This carriage rides up and down in a wafer robot, 300 a year, moving 8 kg and taking 1 kN at its end stops. Positions are mm/degrees from the column axis: column foot, 50 diameter, four M4 on radius 20.5, round a turning 23.5 mm hub; ball bushings, 21 diameter, 88/−4 and 86/139; lead nut, 35 diameter, 63.5/265, caged by four M3 on radius 20.8, over a 22 mm buffer; spline rings, 36 diameter, 66.3/167 and 66.3/62; idler screws, 55/134 and 57/30, the second sliding 3 mm along 152°; M5 switches, 41.5/191 and 41.5/209; an 8 mm switch pin ending at 91.5/78. A turn stop brings 1.2 kN: its shoe, 50° long, radii 27.6 to 40.4 and 10.8 deep, slides 25° each way from 5°, between two 10 × 50 mm cords. The carriage must pass motors at 74/−48 (49 diameter), 76/210 and 76/105 (40 diameter); a terminal 11 mm wide stands 4.6 mm out from the last one's case, toward 25°. Screws into the carriage: the shoe's keeper, six M3 on radius 44.5; the nut, two M3 on radius 14.8; each bushing, two M4 32 mm apart; each spline ring, four M3 on radius 21; and from below a lead saddle, one M3 at 62/189.

Everything here mounts on one level, so a flat plate does it: a laser-cut 6061 blank, then milled. Aluminium keeps the lifted mass down.

The plate is 15 mm thick. The stop's groove is 11 mm deep and leaves a 4 mm floor. The column's foot sits 6 mm deep, and its screw heads are sunk 4.2 mm from below, which leaves 4.8 mm between them. The groove runs 109° each way: 25° for half the shoe and 84° for a cord.

Two rods, two splines and a screw would fight each other if all were located tightly. Of the shafts' seats, only the column's and the first bushing's are close fits, bored in one set-up. The second bushing has 0.25 mm of radial room, and the spline rings 0.2 mm, which is what their M3 screws leave in 3.4 mm holes, so they settle on their shafts before they are screwed down.

The outline wraps round the mounting points and curves inward at the motors, 3 mm clear of their cases and 1.4 mm clear of the terminal on the last.

The part in FreeCAD (millimetres):

```python
"""Carriage."""

import math

import FreeCAD as App
import Part
from FreeCAD import Vector


def polar(radius, angle, centre=(0, 0)):
    return centre[0] + radius * math.cos(math.radians(angle)), centre[1] + radius * math.sin(math.radians(angle))


def spaced(radius, count, start=0, centre=(0, 0)):
    return [polar(radius, start + 360 * k / count, centre) for k in range(count)]


def heading(start, end):
    return math.degrees(math.atan2(end[1] - start[1], end[0] - start[0]))


PITCH = {3: 0.5, 4: 0.7}
CLEAR = {3: 3.4, 4: 4.5}
PRESS = 0.02  # off the reamed hole of an m6 pin
ALIGN = 0.25  # radial room for what is lined up at assembly and then clamped
CENTRE = [(0, 0)]
SEAT_LEAD = 0.4
CARRIAGE_T = 15
POST_R = 102
SWITCH_ANGLE = 78
RODS = [polar(88, -4), polar(86, 139)]
SCREW = polar(63.5, 265)
LIFT_MOTOR = polar(56.4, 8.5, SCREW)
SPLINE_R, SPLINE_ANGLES = 66.3, (167, 62)
SPLINES = [polar(SPLINE_R, a) for a in SPLINE_ANGLES]
ARM_MOTORS = [polar(76, a + 42.8) for a in SPLINE_ANGLES]
SWITCH_POST_W = 10
SWITCH_T = 4.7
SWITCH_GAP = 0.8
LIFT_FLAG_D = 8
LIFT_FLAG_Z = CARRIAGE_T / 2
LIFT_FLAG_R = POST_R - SWITCH_POST_W / 2 - SWITCH_T - SWITCH_GAP
BUFFER_D = 22
BUFFER_GRIP = 0.2
STRUT_R = 20.8
STRUT_ANGLE = -64
NUT_SCREW_R = 14.8
NUT_SCREW_ANGLE = STRUT_ANGLE - 45
STRUTS, NUT_SCREWS = spaced(STRUT_R, 4, STRUT_ANGLE, SCREW), spaced(NUT_SCREW_R, 2, NUT_SCREW_ANGLE, SCREW)
SPLINE_RING_D = 36
SPLINE_FLANGE_R = 21
SPLINE_SCREWS = [p for at, a in zip(SPLINES, SPLINE_ANGLES) for p in spaced(SPLINE_FLANGE_R, 4, a + 45, at)]
QUILL_SINK = 6
QUILL_FOOT = 50
QUILL_SCREWS = spaced(20.5, 4)
STOP_ANGLE = 5
LUG_GROOVE = (27.5, 40.5)
LUG_DEPTH = 11
LUG_ARC = 25
LUG_MIDDLE = sum(LUG_GROOVE) / 2
THETA_BUFFER_L = 50
THETA_BUFFER_NIP = 0.2
LUG_GROOVE_ARC = LUG_ARC + math.degrees((THETA_BUFFER_L - THETA_BUFFER_NIP) / LUG_MIDDLE)
KEEPER_SCREW_R, KEEPER_ANGLES = 44.5, (-85, -35, -10, 10, 35, 85)
KEEPER_SCREWS = [polar(KEEPER_SCREW_R, STOP_ANGLE + a) for a in KEEPER_ANGLES]
TAB_ANGLE = 29
THETA_SWITCH_STEP = 18
THETA_SWITCH_D = 5
THETA_SWITCH_R = 41.5
THETA_SWITCH_ROOM = 7
THETA_SWITCHES = [polar(THETA_SWITCH_R, TAB_ANGLE + 180 - before) for before in (THETA_SWITCH_STEP, 0)]
IDLER_TRAVEL = 3
IDLER_GROOVE = 0.6
CARRIAGE_IDLER = (48, -30)
THETA_IDLER, REACH_IDLER = (polar(CARRIAGE_IDLER[1], a + 90, polar(CARRIAGE_IDLER[0], a)) for a in SPLINE_ANGLES)
THETA_PIVOT = polar(-IDLER_TRAVEL / 2, SPLINE_ANGLES[0], THETA_IDLER)
REACH_PIN_D, REACH_PIN_FLATS = 15, 13
CARRIAGE_RIM = [(SCREW, 24.5), (LIFT_MOTOR, -27.5), (RODS[0], 21), (polar(50, 30), 50), (polar(81, SWITCH_ANGLE), 10), (ARM_MOTORS[1], -23), (RODS[1], 21), (SPLINES[0], 26.5), (ARM_MOTORS[0], -23)]
BUSHING_D = 21
BUSHING_PITCH = 32
QUILL_HEAD = 4.2
BUSHING_SCREWS = [p for at in RODS for p in spaced(BUSHING_PITCH / 2, 2, 0, at)]
SADDLE = (-61, -9.5)
LIFT_FLAG_DEPTH = 13
# kind, d, at, z, depth
CARRIAGE_HOLES = [
    ("flat", 28, CENTRE, CARRIAGE_T, -CARRIAGE_T),
    ("flat", 26, [polar(80, 22)], CARRIAGE_T, -CARRIAGE_T),
    ("seat", QUILL_FOOT, CENTRE, CARRIAGE_T, -QUILL_SINK),
    ("seat", BUSHING_D, RODS[:1], CARRIAGE_T, -CARRIAGE_T),
    ("flat", BUSHING_D + 2 * ALIGN, RODS[1:], CARRIAGE_T, -CARRIAGE_T),
    ("flat", SPLINE_RING_D + 2 * ALIGN, SPLINES, CARRIAGE_T, -CARRIAGE_T),
    ("flat", BUFFER_D - BUFFER_GRIP, [SCREW], CARRIAGE_T, -CARRIAGE_T),
    ("drill", CLEAR[4], QUILL_SCREWS, CARRIAGE_T - QUILL_SINK, QUILL_SINK - CARRIAGE_T),
    ("drill", CLEAR[3], STRUTS, CARRIAGE_T, -CARRIAGE_T),
    ("tap", 3, SPLINE_SCREWS + KEEPER_SCREWS + NUT_SCREWS, CARRIAGE_T, -8),
    ("tap", 4, [*BUSHING_SCREWS, THETA_PIVOT], CARRIAGE_T, -9.5),
    ("thread", THETA_SWITCH_D, THETA_SWITCHES, CARRIAGE_T, THETA_SWITCH_ROOM - CARRIAGE_T),
    ("flat", 7.6, QUILL_SCREWS, 0, QUILL_HEAD),
    ("flat", 7.6, THETA_SWITCHES, 0, THETA_SWITCH_ROOM),
    ("tap", 3, [SADDLE], 0, 7),
]


def arc(radius, start, sweep, centre=(0, 0)):
    return Part.Arc(*(Vector(*polar(radius, start + sweep * t, centre), 0) for t in (0, 0.5, 1))).toShape()


def line(start, end):
    return Part.LineSegment(Vector(*start, 0), Vector(*end, 0)).toShape()


def band(wheels):
    """The face inside a band that runs anticlockwise round circles (centre, radius); it passes those of negative radius on their inner side."""
    pairs = list(zip(wheels, [*wheels[1:], wheels[0]]))
    normals = [heading(a, b) - math.degrees(math.acos((ra - rb) / math.dist(a, b))) for (a, ra), (b, rb) in pairs]
    edges = []
    for k, ((a, ra), (b, rb)) in enumerate(pairs):
        sweep = (normals[k] - normals[k - 1]) % 360 - (360 if ra < 0 else 0)
        edges.append(arc(ra, normals[k - 1], sweep, a))
        edges.append(line(polar(ra, normals[k], a), polar(rb, normals[k], b)))
    return Part.Face(Part.Wire(edges))


def rod(at, d, z0, z1):
    return [Part.makeCylinder(d / 2, abs(z1 - z0), Vector(x, y, min(z0, z1))) for x, y in at]


def tap_drill(d):
    return round(round((d - PITCH[d]) / 0.05) * 0.05, 2)


def cut_holes(shape, patterns):
    for kind, d, at, z, depth in patterns:
        way = math.copysign(1, depth)
        shape = shape.cut(rod(at, d, z, z + depth))
        if kind == "tap":
            shape = shape.cut(rod(at, tap_drill(d), z, z + depth + way * 2 * PITCH[d]))
        if kind == "seat":
            shape = shape.cut([Part.makeCone(d / 2 + SEAT_LEAD, d / 2 - 0.1, SEAT_LEAD + 0.1, Vector(x, y, z), Vector(0, 0, way)) for x, y in at])
    return shape


def sector(radii, half, angle=0):
    """The part of a ring that lies within half to each side of angle."""
    inner, outer = radii
    start, end = angle - half, angle + half
    return Part.Face(Part.Wire([
        arc(outer, start, 2 * half),
        line(polar(outer, end), polar(inner, end)),
        arc(inner, end, -2 * half),
        line(polar(inner, start), polar(outer, start)),
    ]))


def lug_groove():
    groove = sector(LUG_GROOVE, LUG_GROOVE_ARC, STOP_ANGLE).extrude(Vector(0, 0, LUG_DEPTH))
    groove = groove.makeFillet(2.6, [e for e in groove.Edges if e.BoundBox.ZLength > LUG_DEPTH / 2])
    return groove.translated(Vector(0, 0, CARRIAGE_T - LUG_DEPTH))


def idler_slot(point, width, angle=0, longer=0):
    """Across a belt that runs along angle."""
    half = (IDLER_TRAVEL + longer) / 2
    return band([(polar(side * half, angle + 90, point), width / 2) for side in (-1, 1)])


def idler_groove(point, d, flats, angle=0):
    return idler_slot(point, flats + 0.1, angle, math.ceil(math.sqrt(d**2 - flats**2)))


carriage = band(CARRIAGE_RIM).extrude(Vector(0, 0, CARRIAGE_T))
carriage = carriage.cut(lug_groove())
carriage = carriage.cut(idler_slot(REACH_IDLER, CLEAR[4], SPLINE_ANGLES[1]).extrude(Vector(0, 0, CARRIAGE_T)))
carriage = carriage.cut(idler_groove(REACH_IDLER, REACH_PIN_D, REACH_PIN_FLATS, SPLINE_ANGLES[1]).extrude(Vector(0, 0, IDLER_GROOVE)))
carriage = cut_holes(carriage, CARRIAGE_HOLES)

outward = Vector(*polar(1, SWITCH_ANGLE), 0)
flag_end = Vector(*polar(LIFT_FLAG_R - LIFT_FLAG_DEPTH, SWITCH_ANGLE), LIFT_FLAG_Z)
carriage = carriage.cut(Part.makeCylinder((LIFT_FLAG_D - PRESS) / 2, LIFT_FLAG_DEPTH, flag_end, outward))
carriage = carriage.cut(Part.makeCone(0.48 * LIFT_FLAG_D, 0, 0.3 * LIFT_FLAG_D, flag_end, outward * -1))  # the drill's point

result = carriage.removeSplitter()
Part.show(result)
```
